Background: a rental robot carries a small air gripper and a suction cup. One part joins both to its tool flange. The gripper's make may change between orders, so no order should be tied to tooling.

Datum: centre of the tool face, z up; the tools hang below.
- Flange: Ø40, 12 mm thick, four M5 threads on Ø31.5 at 45°. A 5 mm pin at (15.75, 0) stands 3 mm out. A zero mark on its +y edge gets covered and must stay readable.
- Gripper: 23.6 × 30.6 × 42.5 mm, top at z −35, M4 threads in its +x side at z −48 and −66. It must sit square.
- Suction holder: M6 thread along y, at x 22.5, z −25, its face at y 14.
- A tie for an 8.6 mm hose bundle near (−13, −27).
- Fingertips at z −121 may be pushed with 83 N from any side.
- 2,500 a year.

Since the gripper may change, the adapter is printed in PA12 powder: a new version costs a file, not a mould, and features may face any way.

A Ø47 cup fits 8 mm up round the flange and centres on it. Four M5 screws clamp 8 mm of nylon, with their heads sunk. A notch repeats the zero mark.

From the cup a 6.2 mm wall runs down the gripper's side, with a lip that squares the body. The bores for two of the M5 heads run on down its inner face as channels for the key, and leave 2.3 mm of it there. An 83 N push at the fingertips bends this wall by 83 × 0.09 = 7.5 Nm just above the gripper. Alone, at 26 mm wide, it would see 45 MPa without the channels, about where PA12 yields, and some 70 MPa with them. Two 8 mm ribs bring that to about 10 MPa, channels included. They also form the ear for the suction holder, with a tube between them so that its M6 screw can't squeeze them together.

A slotted tongue beside the cup takes the hose tie.

CAD program (CadQuery, mm):

```python
"""Gripper adapter."""

import math
import cadquery as cq


def polar(r, angle, at=(0, 0)):
    return at[0] + r * math.cos(math.radians(angle)), at[1] + r * math.sin(math.radians(angle))


CLEAR = {2.5: 2.9, 3: 3.4, 4: 4.5, 5: 5.5, 6: 6.6}
TOOL_CIRCLE = 31.5  # ISO 9409-1-31.5-4-M5
FLANGE_D = 40
FLANGE_PIN_D = 5
CUP_D, CUP_TOP, CUP_UNDER, NECK_UNDER, BRACKET_SIDE, EYE_AT, EYE_R, EYE_FRONT, EYE_BACK = 47, 8, -13, -29, 18, (22.5, -25), 8.5, -14, -6
GRIPPER = (23.6, 30.6, 42.5)
GRIPPER_TOP = -35
GRIPPER_SCREWS = ((0, -66), (0, -48))
HOLDER_FLATS = 12
TIE_BAR = (7, 2)
HOSE_EYE_AT = (-13, -27)


def block(width, height, at, start, end, corner=0):
    """An upright block from one level to another, with rounded corners if asked."""
    body = cq.Workplane("XY", origin=(*at, start)).rect(width, height).extrude(end - start)
    return body.edges("|Z").fillet(corner) if corner else body


ADAPTER_GRIP = 8

side, front, foot = GRIPPER[0] / 2, GRIPPER[1] / 2 + 0.2, GRIPPER_TOP - GRIPPER[2] + 0.5

cup = (
    cq.Workplane("XY", origin=(0, 0, CUP_UNDER))
    .circle(CUP_D / 2)
    .extrude(CUP_TOP - CUP_UNDER)
    .faces("<Z").edges().fillet(1.5)
)
neck = block(30, 28, (BRACKET_SIDE - 15, 0), NECK_UNDER, CUP_UNDER, 5).faces("<Z").edges().fillet(3)

bracket_x = (BRACKET_SIDE + side) / 2
part = (
    cup.union(neck)
    .union(block(BRACKET_SIDE - side, 2 * front + 4, (bracket_x, 0), foot, CUP_UNDER - 20, 1))
    .union(block(BRACKET_SIDE - side, 26, (bracket_x, 0), foot, CUP_UNDER))
    .union(block(10, 3, (BRACKET_SIDE - 5, -front - 1.5), foot, -53, 1))  # lip that squares the gripper
)

ear = (
    cq.Workplane("XZ", origin=(0, EYE_BACK, 0))
    .moveTo(side, EYE_AT[1] + EYE_R)
    .lineTo(side, -62)
    .lineTo(BRACKET_SIDE, -62)
    .lineTo(23, -47)
    .lineTo(*polar(EYE_R, -25, EYE_AT))
    .threePointArc(polar(EYE_R, 32.5, EYE_AT), (EYE_AT[0], EYE_AT[1] + EYE_R))
    .close()
    .extrude(EYE_BACK - EYE_FRONT)
)
part = part.union(ear).union(ear.mirror("XZ"))  # second rib

eye = cq.Workplane("XZ").center(*EYE_AT)
part = part.union(eye.circle((HOLDER_FLATS + 1) / 2).extrude(-EYE_BACK, both=True))
part = part.cut(eye.circle(CLEAR[6] / 2).extrude(-EYE_FRONT, both=True))

# eye for the hoses' tie
part = part.union(
    block(12, TIE_BAR[0] + 10, (HOSE_EYE_AT[0], HOSE_EYE_AT[1] + 5), CUP_UNDER, CUP_UNDER + TIE_BAR[1], 2)
).cut(
    block(3.5, 2, (HOSE_EYE_AT[0], HOSE_EYE_AT[1] + TIE_BAR[0] / 2 + 1), CUP_UNDER, CUP_UNDER + TIE_BAR[1])
)

# repeats the zero mark that it covers
part = part.cut(cq.Workplane("XY").center(0, CUP_D / 2).circle(1.6 / 2).extrude(CUP_TOP))

seat_r, lead = (FLANGE_D + 0.3) / 2, 0.5
seat = (
    cq.Workplane("XZ")
    .polyline([(0, 0), (seat_r, 0), (seat_r, CUP_TOP - lead), (seat_r + lead, CUP_TOP), (0, CUP_TOP)])
    .close()
    .revolve(360, (0, 0, 0), (0, 1, 0))
)
part = part.cut(seat)

tool_holes = (
    cq.Workplane("XY")
    .polarArray(TOOL_CIRCLE / 2, 45, 360, 4)
    .circle(CLEAR[5] / 2)
    .extrude(-ADAPTER_GRIP)
)
head_holes = (
    cq.Workplane("XY", origin=(0, 0, -ADAPTER_GRIP))
    .polarArray(TOOL_CIRCLE / 2, 45, 360, 4)
    .circle(9.2 / 2)
    .extrude(foot + ADAPTER_GRIP)
)
pin_hole = cq.Workplane("XY").center(TOOL_CIRCLE / 2, 0).circle((FLANGE_PIN_D + 0.3) / 2).extrude(-5)
gripper_holes = (
    cq.Workplane("YZ", origin=(side, 0, 0))
    .pushPoints(GRIPPER_SCREWS)
    .circle(CLEAR[4] / 2)
    .extrude(BRACKET_SIDE - side)
)

result = part.cut(tool_holes).cut(head_holes).cut(pin_hole).cut(gripper_holes)
```
